- Holds a thermal camera on top of a stalk and shelters its plug. 50 a year.
- Datum: the stalk's end, z up along it. The stalk is a 30 mm square section with an 8.2 mm slot along the middle of each side and an M8 thread in its core.
- The camera looks along +x. It is 42 mm across and 38 mm long, with two M4 threads in its sides (±y), 14 mm ahead of its back.
- An angled M12 plug screws into its back. The plug's ring is 20 mm across and is turned by hand; the lead leaves upward, 17.5 mm behind the camera.
- A lid closes the top with two 3.5 mm tapping screws at (-17, ±16).
- In use -y is the low side.
- Rain, dust, vibration; camera and plug weigh 133 g.

One piece has to grip a square stalk, seat a round camera and leave room for fingers. Printed in PA12 powder, these hollows cost nothing extra.

A 30.5 mm square socket slips 34 mm over the stalk and stops it turning. One M8 screw through the 5 mm floor holds it down.

The camera slides into a 42.3 mm bore from the front, against a shoulder at x = 11, and two M4 screws hold it from the sides. A 32 mm port in the shoulder passes the plug's 20 mm ring. Behind it a room 33 × 50 mm, open at the top, lets fingers turn that ring. Two corner columns take the lid's screws.

The lead's way out cannot be fully tight, so a 4 mm hole just above the floor drains the room toward -y.

One weak spot: between camera bore and stalk socket the skin is only 0.85 mm at its thinnest. Nothing backs it there, as the slot in the stalk's front side opens right below. But it bridges only 4 mm, from the floor to the socket's front wall, and the camera rests mostly on the thick wall ahead of it.

The model, in CadQuery:

```python
"""Camera housing. Slips over the stalk, whose end is z = 0; the camera looks along +x. The plug's room is open under the lid, and drains on its low side."""

import math
import cadquery as cq

CLEAR = {3: 3.4, 4: 4.5, 5: 5.5, 6: 6.6, 8: 9, 12: 13.5}
ROUGH_GLUE = 0.3
SPINE_MODULE = 30

CAMERA_BOX = (66, 58, 46)
CAMERA_Z = 22
CAMERA_D = 42
CAMERA_SEAT = 11
CAMERA_FLOOR, CAMERA_ROOM, CAMERA_PORT = 5, (33, 50), 32  # for the plug and the fingers on its ring
CAMERA_LID_SCREWS = [(-17, -16), (-17, 16)]
CAMERA_SCREW_X = 14
CAMERA_SCREW_SEAT = 6
M12_RING = (20, 5.5)


def camera_shell(*levels):
    """Lofted through (z, length, width, x of the middle)."""
    wires = []
    for z, length, width, x in levels:
        wire = cq.Workplane("XY", origin=(x, 0, z)).rect(length, width).val()
        wires.append(wire.fillet2D(4, wire.Vertices()))
    return cq.Workplane(obj=cq.Solid.makeLoft(wires, True))


length, width, top = CAMERA_BOX
housing = camera_shell((-34, 42, 42, 0), (-8, length, width, 4), (top, length, width, 4))
housing = housing.cut(
    cq.Workplane("XY", origin=(0, 0, -40))
    .rect(SPINE_MODULE + 0.5, SPINE_MODULE + 0.5)
    .extrude(40)
)

# the plug's room, around the posts of the lid's screws
floor = cq.Workplane("XY", origin=(0, 0, CAMERA_FLOOR))
posts = (
    floor.pushPoints([(x - 5.5, y + math.copysign(5.5, y)) for x, y in CAMERA_LID_SCREWS])
    .rect(20, 20)
    .extrude(top)
    .edges("|Z")
    .fillet(4)
)
ring_room = floor.center(CAMERA_SEAT / 2, 0).rect(CAMERA_SEAT, M12_RING[0] + 2).extrude(top)
room = (
    cq.Workplane("XY", origin=(CAMERA_SEAT - 3 - CAMERA_ROOM[0] / 2, 0, CAMERA_FLOOR))
    .rect(*CAMERA_ROOM)
    .extrude(top)
    .union(ring_room)
    .cut(posts)
)
housing = housing.cut(room)

# the stalk's screw and the drain
housing = housing.cut(cq.Workplane("XY").circle(CLEAR[8] / 2).extrude(CAMERA_FLOOR))
housing = housing.cut(cq.Workplane("XZ", origin=(0, 0, CAMERA_FLOOR + 2.5)).circle(4 / 2).extrude(width))

# the camera's seat and port
housing = housing.cut(
    cq.Workplane("YZ", origin=(CAMERA_SEAT, 0, CAMERA_Z)).circle((CAMERA_D + ROUGH_GLUE) / 2).extrude(30)
)
housing = housing.cut(cq.Workplane("YZ", origin=(0, 0, CAMERA_Z)).circle(CAMERA_PORT / 2).extrude(20))

# the lid's screws
housing = housing.cut(
    cq.Workplane("XY", origin=(0, 0, top)).pushPoints(CAMERA_LID_SCREWS).circle(2.8 / 2).extrude(-11)
)

# the camera's screws, with their heads sunk in the sides
screw_x = CAMERA_SEAT + CAMERA_SCREW_X
housing = housing.cut(
    cq.Workplane("XZ", origin=(screw_x, 0, CAMERA_Z)).circle(CLEAR[4] / 2).extrude(width, both=True)
)
for s in (-1, 1):
    housing = housing.cut(
        cq.Workplane("XZ", origin=(screw_x, s * (CAMERA_D / 2 + CAMERA_SCREW_SEAT), CAMERA_Z))
        .circle(8.5 / 2)
        .extrude(-s * width)
    )

result = housing
```
